A torch cable up to 38 mm thick slides and twists inside a robot's hollow forearm joint, past a drive part that spins at up to 3,300 rpm. This part keeps the two apart and turns with the forearm. At its front it sits in a recess 60.2 mm wide, whose floor is the datum, and the forearm's face closes that recess 3 mm ahead.

Behind the datum it passes a 54.2 mm bore for 65 mm, then the spinning bore of 56 mm up to 132 mm, then a 56 mm hole in a fixed plate whose outer face is at 142 mm. A rubber ring 7 mm wide grips it behind that plate. 400 a year; grease mist and dust.

The cable rubs on this part all day, so it is acetal, which slides well without grease and doesn't wear the cable's jacket. It is turned from hollow bar.

The bore is 50 mm, 12 mm more than the thickest cable, so the cable can snake a little as the joint turns. The outside is 54 mm: 0.1 mm play a side in the forearm's bore, which centres it, and 1 mm a side to the spinning part. That leaves a wall of 2 mm.

A collar 60 mm wide and 3 mm thick fills the recess. The forearm's face traps it there, so the tube needs no screws.

It ends 151 mm behind the datum. That is 9 mm past the plate, room for the 7 mm rubber ring and a short end. Both mouths of the bore are chamfered for drawing the cable through.

The part in CadQuery (millimetres):

```python
"""Guide tube.

Its axis is z, which points forward. The brief's datum, the floor of the recess, is at z = 206; the tube runs from z = 55 to z = 209.
LEAD, ELBOW_BACK, ROOT_X and the lines from GUIDE_D on give its sizes.
"""

import cadquery as cq

LEAD = 0.5  # lead-in chamfer of seats and pilots
ELBOW_BACK = 66
ROOT_X = 205

GUIDE_D, GUIDE_COLLAR, NECK_END = 54, 60, ROOT_X + 4
GUIDE_BACK = ELBOW_BACK - 11  # a V-ring on it seals against the rear plate
GUIDE_BORE = 50
GUIDE_TUBE = [
    (GUIDE_D / 2 - LEAD, GUIDE_BACK),
    (GUIDE_D / 2, GUIDE_BACK + LEAD),
    (GUIDE_D / 2, NECK_END - 3),
    (GUIDE_COLLAR / 2, NECK_END - 3),
    (GUIDE_COLLAR / 2, NECK_END),
    (GUIDE_BORE / 2 + LEAD, NECK_END),
    (GUIDE_BORE / 2, NECK_END - LEAD),
    (GUIDE_BORE / 2, GUIDE_BACK + LEAD),
    (GUIDE_BORE / 2 + LEAD, GUIDE_BACK),
]

result = cq.Workplane("XZ").polyline(GUIDE_TUBE).close().revolve(360, (0, 0, 0), (0, 1, 0))
```
